This is the deck of a small solar toy car built by children, 100,000 a year. Take the centre of its top face as datum, x forward.

Four steel angle brackets lie on top, each held by a 2.3 mm thread-forming screw at x = ±27.5, y = ±16.5. Their legs hang down against the deck's sides at y = ±19, carry the axles at x = ±25, and have holes that start 2.1 mm below the top face.

A motor 25 mm long, 20 mm over its curves and 15 mm over its flats lies along y, with its axis at x = -27.2, z = 7.1 and its front face at y = 14. A 2.5 mm cable tie at y = 7.9 holds it, and its gears need that place kept without any setting. A solar panel sits on a 32 mm adhesive disc at x = 10.2. Hands press with 30 N on the motor and 15 N on the panel, at x = 8.9. Builders also want spare fixing points at 5 mm pitch.

The motor's place matters most, so the plate has a seat in the motor's own outline. Its axis height less half the 15 mm gives a depth of 0.4 mm. The seat is 25.3 mm long, so a slightly long motor still lies flat.

The tie passes through a 6 × 5 mm window whose rear edge, at x = -21.3, lies under the motor. Behind, the tie runs forward under the overhanging motor to the plate's edge, so it pulls forward as well as down, against the seat's front wall. A matching window lies on the other side.

The plate is 60 × 38 × 2 mm, thin enough to leave the bracket holes clear. It is moulded in ABS, because its 68 holes of 1.8 mm then come free with each shot; any of them takes a screw.

Two windows of 30 × 9 mm save about 1 g and leave three rails under the panel. With 15 N there, the rails see about 19 MPa, half of what ABS bears. Outer edges and windows have 1 degree of draft.

The model, in CadQuery:

```python
"""Plate. Underside at z = 0."""

import math

import cadquery as cq

DRAFT = 1
PLATE_L, PLATE_W, PLATE_T = 60, 38, 2
PLATE_CORNER, PLATE_EDGE = 0.6, 0.3
GRID, COLUMNS, INNER_ROWS = 5, 12, 6
EDGE_ROW = 16.5
PLATE_HOLE = 1.8  # pilot for a 2.3 thread-forming screw
SHORT_WINDOW, SHORT_WINDOW_AT = (6, 5), (-18.3, 7.5)
LONG_WINDOW, LONG_WINDOW_AT = (30, 9), (10, 9.5)  # under the panel
WINDOW_CORNER = 0.6
SEAT_DEPTH = 0.4  # the motor lies in a shallow seat of its own outline, which sets the mesh and stops it sliding
SEAT_PLAY = 0.3  # at the cap's end, so that a long motor still lies flat
WHEELBASE = (COLUMNS - 2) * GRID
CAN_D = 20
CAN_FLATS = 15
CAN_L = 20
CAN_CORNER = 1.2
CAP_L = 5
MOTOR_FACE_Y = 14
MOTOR_SETBACK = 2.2  # behind the rear axle: centres 13.60 on the floor and 13.75 lifted, for 0.16 and 0.27 of backlash
REAR_X = -WHEELBASE / 2
MOTOR_X = REAR_X - MOTOR_SETBACK


def plate_windows():
    return [(size, (x, side * y)) for size, (x, y) in ((SHORT_WINDOW, SHORT_WINDOW_AT), (LONG_WINDOW, LONG_WINDOW_AT)) for side in (-1, 1)]


def plate_holes():
    """The grid, less the places that a window takes."""
    columns = [(k - (COLUMNS - 1) / 2) * GRID for k in range(COLUMNS)]
    rows = [-EDGE_ROW, *((k - (INNER_ROWS - 1) / 2) * GRID for k in range(INNER_ROWS)), EDGE_ROW]
    return [(x, y) for x in columns for y in rows if not any(abs(x - u) < l / 2 + PLATE_HOLE and abs(y - v) < w / 2 for (l, w), (u, v) in plate_windows())]


def motor_seat():
    """The room that the motor takes, in the plate's frame."""
    r, h = CAN_D / 2, CAN_FLATS / 2
    c = math.sqrt(r**2 - h**2)
    return (
        cq.Workplane("XZ", origin=(MOTOR_X, MOTOR_FACE_Y, PLATE_T - SEAT_DEPTH + h))
        .moveTo(-c, -h)
        .lineTo(c, -h)
        .threePointArc((r, 0), (c, h))
        .lineTo(-c, h)
        .threePointArc((-r, 0), (-c, -h))
        .close()
        .extrude(CAN_L + CAP_L + SEAT_PLAY)
        .edges("|Y")
        .fillet(CAN_CORNER)
    )


def rounded_block(length, width, corner):
    return (
        cq.Workplane("XY")
        .rect(length - 2 * corner, width - 2 * corner)
        .offset2D(corner)
        .extrude(PLATE_T, taper=DRAFT)
    )


plate = rounded_block(PLATE_L, PLATE_W, PLATE_CORNER).faces(">Z").edges().fillet(PLATE_EDGE)
for size, (x, y) in plate_windows():
    plate = plate.cut(rounded_block(*size, WINDOW_CORNER).translate((x, y, 0)))
plate = plate.cut(cq.Workplane("XY").pushPoints(plate_holes()).circle(PLATE_HOLE / 2).extrude(PLATE_T))
plate = plate.cut(motor_seat())

result = plate
```
